This part guides the air of a 12 V server fan and carries its motor. Heights run from the outlet face.
- Host: 120 x 120 x 38 mm bay; four M4 screws on a 105 mm square, from either face.
- Impeller: five blades, 113.4 mm across. Its 57 mm hub ends at 7 mm; the blades' rear edges rise from 8 mm at the hub to 12.7 mm at the tips.
- Brass bearing tube on the axis: 12 mm foot from 2.7 to 9 mm, 14 mm step above. The rear bearing and the shaft's clip go in from the outlet face.
- Circuit board: 48 mm across, 18 mm bore, underside at 5.2 mm. Two pins reach down to 4.2 mm, at radius 12.5 mm and 135 and 315 degrees. Board and stator have slots 2.2 mm wide or more at 225 degrees, out to radius 10.3 mm, to set their angle.
- Lead: four 1.3 mm wires, soldered at radius 20 mm, leaving at one side. Its 10.7 x 5.9 mm plug is already fitted.
- A 50 mm label covers the rear.
- No resonance up to 133 Hz; 0 to 60 °C; UL 94 V-0; light.
- 100,000 a year.

Light, V-0 and 100,000 a year point to injection-moulded PBT-GF30, with the bearing tube as an insert.

The bore is 116 mm at the inlet and 115.6 mm near the outlet, so the tips clear it by 1.1 to 1.3 mm. Eight struts carry the motor seat; with five blades, only one blade at a time is centred over a strut at any given radius. They deepen from 5.8 to 9.2 mm toward the duct, which adds stiffness and still clears the rising blade edges.

Eight ribs in the seat hold the board at 5.2 mm, and a 2 mm key sets its angle. One wider strut has a 2.7 mm channel for the lead, with three tabs to hold it. The plug passes an 11.5 x 6.5 mm window.

Between the 5 mm flanges, three ribs and the corner walls brace a thin duct. The walls follow one diagonal, so two slides form every side hollow. Pockets 3 mm deep keep the flanges from becoming thick lumps.

CAD program (FreeCAD, mm):

```python
"""Frame."""

import FreeCAD as App
import Part
from FreeCAD import Vector
from math import atan2, cos, degrees, radians, sin, sqrt, tan

SIZE, DEPTH, FLANGE = 120, 38, 5
HOLE_PITCH, HOLE_D = 105, 4.4  # standard 120 fan face, for M4
HALF, CORNER_R = SIZE / 2, (SIZE - HOLE_PITCH) / 2
HOLE_R = HOLE_PITCH / 2**0.5
DRAFT, SIDE_DRAFT = 0.6, 1
BORE_R, DUCT_R, MOUTH_R = 58, 59.5, 62
THROAT_Z, INLET_Z, INLET_BULGE = 12.5, 33.5, 1
DUCT = [(0, 0), (63.7, 0), (DUCT_R, THROAT_Z), (DUCT_R, 32), (68.5, DEPTH), (0, DEPTH)]  # outside, between the flanges
RIM, RING_R, POCKET_DEPTH, POCKET_TIP = 1.8, 63.5, 3, 0.9
EAR_R, WEB, WEB_SPREAD = 4.3, 1.2, 5.9  # boss and V ribs at each hole
RIBS, RIB, RIB_PITCH = 3, 1.4, 7
SLIDE_ANGLE = 45  # the corner walls lie along and across this diagonal
WALL_IN, WALL_OUT, WALL_CROSS, WALL_LEAN = 5.8, 6.9, 68.2, 0.25
BOLT_ROOM = 4.7
ARROW, ARROW_H = [(-0.5, -0.9), (0, -0.9), (0, -1.6), (0.5, 0), (0, 1.6), (0, 0.9), (-0.5, 0.9)], 0.4
ARROWS = [(26, 22.6, 0, 5.4), (27, 15.5, -90, 4.5)]  # angle, z, turn, length: rotation and flow
NOTCH_X, NOTCH_Y, NOTCH_W, NOTCH_SLIT = -55.3, -34.2, 5, 1.5
STRUTS, STRUT_W = 8, 3.6  # most struts
STRUT_PATH = [(23, 232), (43, 224), (RING_R + 2, 211)]  # radius, angle
SEAT_H, STRUT_H = 5.8, 9.2
STRUT_TOP = [(0, SEAT_H), (29, SEAT_H), (44, 6.8), (57, STRUT_H)]  # radius, z
CHANNEL_W, CHANNEL_H, CHANNEL_WALL, CORED_R = 2.7, 3.2, 1.5, 54  # the strut that carries the lead, cored at its deep end
TABS, TAB_L, TAB_W, TAB_T = (0.25, 0.45, 0.65), 3, 1.6, 0.9  # pinch the lead in its channel
SEAT_R, SEAT_FLOOR, SEAT_WALL, SEAT_RIBS, SEAT_RIB = 27, 3.2, 2, 8, 2.2  # the board lies on the ribs
BOSS_R = 8.5
KEY_W = 2
KEY_R = 10.2
KEY_Z = 7.8
RECESS_D, RECESS, GATE_R, WELL_D, WELL = 50.6, 0.4, 14, 7, 1.2  # label and gate lie below the mounting face
LEAD_R = 20
LEAD_ANGLE = 225
LEAD_WINDOW = (6.5, 11.5)
TUBE_D = 12
TUBE_Z0 = 2.7
COLLAR_Z = 9
BOARD_Z = 5.2


def polar(r, angle, z=0):
    return Vector(r * cos(radians(angle)), r * sin(radians(angle)), z)


def spin(shape, angle):
    """The shape turned about the fan's axis."""
    return shape.rotated(Vector(0, 0, 0), Vector(0, 0, 1), angle)


def face(points):
    return Part.Face(Part.makePolygon([*points, points[0]]))


def prism(points, height, z=0):
    """An upright prism through (x, y) points."""
    return face([Vector(x, y, z) for x, y in points]).extrude(Vector(0, 0, height))


def upright_edges(shape):
    return [e for e in shape.Edges if abs(e.tangentAt(e.FirstParameter).z) > 0.99]


def lean(height, angle=DRAFT):
    return height * tan(radians(angle))


def bore_r(z):
    return BORE_R - lean(INLET_Z - z)


def turned(*points, seam=0):
    """A solid of revolution through (radius, z) points, with its seam at the given angle."""
    profile = face([Vector(r, 0, z) for r, z in points])
    return spin(profile.revolve(Vector(0, 0, 0), Vector(0, 0, 1), 360), seam)


def drafted_block(length, width, height, corner_r):
    """A centred block with round corners, which narrows upward by the draft."""
    inset = lean(height)
    parts = []
    for along, across, angle in ((length, width, 0), (width, length, 90)):
        end, flat = along / 2, across / 2 - corner_r
        section = [(-end, 0), (end, 0), (end - inset, height), (inset - end, height)]
        slab = face([Vector(x, -flat, z) for x, z in section]).extrude(Vector(0, 2 * flat, 0))
        parts.append(spin(slab, angle))
    centre = Vector(length / 2 - corner_r, width / 2 - corner_r, 0)
    corner = Part.makeCone(corner_r, corner_r - inset, height, centre, Vector(0, 0, 1), 90)
    corners = [corner, corner.mirror(Vector(0, 0, 0), Vector(1, 0, 0))]
    corners += [c.mirror(Vector(0, 0, 0), Vector(0, 1, 0)) for c in corners]
    return parts[0].fuse(parts[1:] + corners).removeSplitter()


def side_slots(width, middles):
    """Slots across the +x and +y sides, which open outward by the draft."""
    slots = []
    for z in middles:
        outline = [(HALF + x, z + way * (width / 2 + lean(x, SIDE_DRAFT))) for x, way in ((-30, 1), (-30, -1), (25, -1), (25, 1))]
        slot = face([Vector(x, -HALF - 25, y) for x, y in outline]).extrude(Vector(0, 2 * (HALF + 25), 0))
        slots += [slot, spin(slot, 90)]
    return slots[0].fuse(slots[1:])


def side_room():
    """The hollows between the flanges that open toward one corner; the other half is the same, turned."""
    gap, far = DEPTH - 2 * FLANGE, SIZE
    cross_out = WALL_CROSS + WALL_OUT - WALL_IN
    # the ribs stop short of the bolts
    start, end = Vector(HOLE_R, -BOLT_ROOM, 0), Vector(HOLE_R, BOLT_ROOM, 0)
    sides = Part.makePolygon([
        start,
        Vector(HOLE_R + 15, -BOLT_ROOM - WALL_LEAN, 0),
        Vector(HOLE_R + 15, BOLT_ROOM + WALL_LEAN, 0),
        end,
    ])
    arc = Part.Arc(end, Vector(HOLE_R - BOLT_ROOM, 0, 0), start).toShape()
    bolt_end = Part.Face(Part.Wire([*sides.Edges, arc])).extrude(Vector(0, 0, DEPTH))
    cross_end = prism([(-BOLT_ROOM, cross_out + 1.3), (20, cross_out + 0.9), (20, far), (-BOLT_ROOM, far)], DEPTH)
    ends = spin(bolt_end.fuse(cross_end), SLIDE_ANGLE).common(side_slots(gap, [DEPTH / 2]))

    outer = (gap - RIB - RIB_PITCH * (RIBS - 1)) / 2
    room = side_slots(RIB_PITCH - RIB, [DEPTH / 2 + RIB_PITCH * (k - RIBS / 2) for k in range(1, RIBS)])
    room = room.fuse([side_slots(outer, [FLANGE + outer / 2, DEPTH - FLANGE - outer / 2]), ends]).removeSplitter()

    # bounded by a zigzag wall at each of the side corners
    bounds = prism([
        (-WALL_IN, 0), (-WALL_IN, -WALL_CROSS), (WALL_OUT, -WALL_CROSS - WALL_LEAN), (WALL_OUT, -far), (far, -far), (far, far),
        (-WALL_IN, far), (-WALL_IN, cross_out + WALL_LEAN), (WALL_OUT, cross_out), (WALL_OUT, 0),
    ], DEPTH)
    for way in (1, -1):  # a straight wall on each side of the bolt
        bounds = bounds.cut(prism([
            (50, way * (WALL_IN - WALL_LEAN)), (80, way * (WALL_IN + 0.05)),
            (80, way * (WALL_OUT - 0.05)), (50, way * (WALL_OUT + WALL_LEAN)),
        ], DEPTH))
    crest = SLIDE_ANGLE - 89
    # past its crest the duct runs on straight
    straight = spin(face([Vector(x, 0, z) for x, z in DUCT]).extrude(Vector(0, -WALL_OUT - 1, 0)), crest)
    room = room.common(spin(bounds, SLIDE_ANGLE))
    return room.cut(turned(*DUCT, seam=SLIDE_ANGLE + 180)).cut(straight)


def strut_path():
    return Part.Arc(*[polar(*p) for p in STRUT_PATH]).toShape()


def strut(width, height=THROAT_Z, draft=DRAFT):
    path = strut_path()
    start, centre = path.valueAt(path.FirstParameter), path.Curve.Center
    across = (start - centre).normalize()
    top = width / 2 + lean(height, draft)
    section = [(-width / 2, 0), (width / 2, 0), (top, height), (-top, height)]
    profile = face([start + across * x + Vector(0, 0, z) for x, z in section])
    return profile.revolve(centre, Vector(0, 0, -1), degrees(path.Length / path.Curve.Radius))  # the path bends clockwise


def strut_blanks():
    """Struts and motor seat, drafted up to the throat."""
    seat = turned((0, 0), (SEAT_R, 0), (SEAT_R + lean(THROAT_Z), THROAT_Z), (0, THROAT_Z), seam=6)  # seam inside a strut
    struts = [spin(strut(STRUT_W), k * 360 / STRUTS) for k in range(1, STRUTS)]
    return seat.fuse(struts + [strut(CHANNEL_W + 2 * CHANNEL_WALL)])


def tabs(height):
    path = strut_path()
    first, last = path.FirstParameter, path.LastParameter
    width = TAB_W + 0.1
    bodies = []
    for along, side in zip(TABS, (1, -1, 1)):
        at = first + along * (last - first)
        tangent = path.tangentAt(at)
        middle = side * (CHANNEL_W - TAB_W + 0.1) / 2
        tab = Part.makeBox(TAB_L, width, height, Vector(-TAB_L / 2, middle - width / 2, 0))
        bodies.append(spin(tab, degrees(atan2(tangent.y, tangent.x))).translated(path.valueAt(at)))
    return bodies


def lead_way():
    """The channel in its strut, and the window under the board's solder points."""
    length, width = LEAD_WINDOW
    window = Part.makeBox(length, width, SEAT_FLOOR + 0.5, Vector(LEAD_R - length / 2, -width / 2, 0))
    window = spin(window.makeFillet(1, upright_edges(window)), LEAD_ANGLE)
    channel = strut(CHANNEL_W, STRUT_H, -DRAFT).common(
        turned((0, 0), (SIZE, 0), (SIZE, CHANNEL_H), (DUCT_R, CHANNEL_H), (BORE_R, STRUT_H - SEAT_WALL),
               (CORED_R + 1, STRUT_H - SEAT_WALL), (CORED_R, CHANNEL_H), (0, CHANNEL_H))
    )
    return channel.fuse(window)


def seat_back():
    """The seat's hollows on the outlet side: the label's recess, the gate's well and the way to the clip."""
    return Part.makeCylinder(RECESS_D / 2, RECESS).fuse([
        Part.makeCylinder(WELL_D / 2, WELL, polar(GATE_R, SLIDE_ANGLE)),
        Part.makeCone(TUBE_D / 2 + 0.2, TUBE_D / 2, TUBE_Z0),
    ])


def rib_notch():
    outline = [(0, 0), (0, NOTCH_W / 2), (-6, NOTCH_W / 2), (-6, -6)]
    return prism([(NOTCH_X + x, NOTCH_Y + y) for x, y in outline], DEPTH - 2 * FLANGE - 2, FLANGE + 1)


def duct_flats():
    """Both mouths are flattened at the sides."""
    wide = BORE_R + lean(DEPTH)
    outline = [
        (BORE_R, THROAT_Z), (wide, THROAT_Z + DEPTH), (-wide, THROAT_Z + DEPTH),
        (-BORE_R, THROAT_Z), (-wide, THROAT_Z - DEPTH), (wide, THROAT_Z - DEPTH),
    ]
    flats = face([Vector(x, -SIZE, z) for x, z in outline]).extrude(Vector(0, 2 * SIZE, 0))
    return flats.common(spin(flats, 90))


def make_outlet():
    """The duct below the throat, around the struts."""
    outlet = turned((0, 0), (MOUTH_R, 0), (bore_r(THROAT_Z), THROAT_Z), (0, THROAT_Z), seam=35)  # seam inside a strut
    return outlet.common(duct_flats()).cut(strut_blanks())


def make_inlet():
    """The duct above the struts and the motor seat."""
    start, end = Vector(BORE_R, 0, INLET_Z), Vector(MOUTH_R, 0, DEPTH)
    chord = end - start
    bulge = (start + end) * 0.5 + Vector(-chord.z, 0, chord.x) * (INLET_BULGE / chord.Length)
    lip = Part.Arc(start, bulge, end).toShape()
    points = [(MOUTH_R, DEPTH), (0, DEPTH), *STRUT_TOP, (bore_r(STRUT_H), STRUT_H), (BORE_R, INLET_Z)]
    rest = Part.makePolygon([Vector(r, 0, z) for r, z in points])
    inlet = Part.Face(Part.Wire([lip, *rest.Edges])).revolve(Vector(0, 0, 0), Vector(0, 0, 1), 360)
    return spin(inlet, 180 / STRUTS).common(duct_flats())  # seam between two struts


def pocket_cores():
    spread = lean(POCKET_DEPTH)
    side = SIZE - 2 * RIM
    pockets = drafted_block(side, side, POCKET_DEPTH, CORNER_R - RIM)
    pockets = pockets.cut(Part.makeCone(RING_R, RING_R + spread, POCKET_DEPTH))

    # round tips between ring and rim
    x = side / 2 - POCKET_TIP
    y = sqrt((RING_R + POCKET_TIP) ** 2 - x**2)
    beyond = prism([(0, 0), (x, -y), (SIZE, -y), (SIZE, y), (x, y)], POCKET_DEPTH)
    tip = Part.makeCone(
        POCKET_TIP, POCKET_TIP - spread, POCKET_DEPTH, Vector(x, -y, 0), Vector(0, 0, 1), 180 - degrees(atan2(y, x))
    )
    tips = [tip, tip.mirror(Vector(0, 0, 0), Vector(0, 1, 0))]
    for angle in (0, 90, 180, 270):
        pockets = pockets.cut(spin(beyond, angle)).fuse([spin(t, angle) for t in tips])

    ear = spin(Part.makeCone(EAR_R, EAR_R + spread, POCKET_DEPTH), 105)  # seam inside a web
    bosses = [ear.translated(Vector(HOLE_R, 0, 0))]
    for way in (1, -1):
        web = face([
            Vector(RING_R - 1, way * WEB_SPREAD, 0), Vector(RING_R - 1, way * (WEB_SPREAD - WEB), 0),
            Vector(HOLE_R, way * (EAR_R - WEB), 0), Vector(HOLE_R + 0.5, way * (EAR_R - 0.05), 0),
        ])
        # each side of the web leans out by the draft
        bosses += [web.extrude(Vector(0, spread, POCKET_DEPTH)), web.extrude(Vector(0, -spread, POCKET_DEPTH))]
    for angle in (45, 135, 225, 315):
        for boss in bosses:
            pockets = pockets.cut(spin(boss, angle))
    return pockets.removeSplitter()


def make_frame():
    frame = Part.makeBox(SIZE, SIZE, DEPTH, Vector(-HALF, -HALF, 0))
    frame = frame.makeFillet(CORNER_R, upright_edges(frame))
    for angle in (45, 135, 225, 315):
        frame = frame.cut(Part.makeCylinder(HOLE_D / 2, DEPTH, polar(HOLE_R, angle)))
    frame = frame.cut(make_outlet()).cut(make_inlet())
    room = side_room()
    frame = frame.cut(room).cut(spin(room, 180))
    cores = pocket_cores()
    frame = frame.cut(cores).cut(cores.mirror(Vector(0, 0, DEPTH / 2), Vector(0, 0, 1)))

    # motor seat
    floor = Vector(0, 0, SEAT_FLOOR)
    frame = frame.cut(Part.makeCone(SEAT_R - SEAT_WALL - 0.1, SEAT_R - SEAT_WALL, SEAT_H - SEAT_FLOOR, floor))
    frame = frame.fuse(Part.makeCone(BOSS_R + 0.1, BOSS_R, COLLAR_Z - SEAT_FLOOR, floor))
    rib_start = SEAT_R / 2 + 2 - (SEAT_R - 6) / 2
    rib_top = SEAT_RIB / 2 - lean(BOARD_Z - SEAT_FLOOR, SIDE_DRAFT)
    seat_rib = face([
        Vector(rib_start, -SEAT_RIB / 2, SEAT_FLOOR), Vector(rib_start, SEAT_RIB / 2, SEAT_FLOOR),
        Vector(rib_start, rib_top, BOARD_Z), Vector(rib_start, -rib_top, BOARD_Z),
    ]).extrude(Vector(SEAT_R - 6, 0, 0))
    seat_ribs = [spin(seat_rib, (k + 0.5) * 360 / SEAT_RIBS) for k in range(SEAT_RIBS)]
    key = drafted_block(2 * (KEY_R - BOSS_R), KEY_W, KEY_Z - SEAT_FLOOR, 0.6)
    key = spin(key.translated(Vector(BOSS_R, 0, SEAT_FLOOR)), LEAD_ANGLE)
    frame = frame.fuse(seat_ribs).fuse(key).cut(seat_back())
    frame = frame.cut(Part.makeCylinder(TUBE_D / 2, COLLAR_Z))

    # the lead's channel, its tabs with a window over each, and the notch through flanges and ribs
    frame = frame.cut(lead_way()).cut(tabs(STRUT_H)).fuse(tabs(TAB_T))
    notch = Part.makeBox(8, NOTCH_W, FLANGE + 0.5, Vector(RIM - HALF, NOTCH_Y - NOTCH_W / 2, 0))
    slit = Part.makeBox(3 * RIM, NOTCH_SLIT, FLANGE + 0.5, Vector(RIM - HALF - 1.5 * RIM, NOTCH_Y - NOTCH_SLIT / 2, 0))
    notch = notch.fuse(slit).cut(Part.makeCylinder(RING_R, DEPTH))
    frame = frame.cut(notch).cut(notch.translated(Vector(0, 0, DEPTH - FLANGE - 0.5)))
    frame = frame.cut(rib_notch())

    for angle, z, turn, length in ARROWS:
        arrow = face([Vector(0, x * length, y) for x, y in ARROW])
        arrow = arrow.rotated(Vector(0, 0, 0), Vector(1, 0, 0), turn).translated(Vector(DUCT_R + ARROW_H, 0, z))
        frame = frame.fuse(spin(arrow, angle).extrude(polar(-2 * ARROW_H, SLIDE_ANGLE)))
    return frame.removeSplitter()


result = make_frame()
Part.show(result)
```
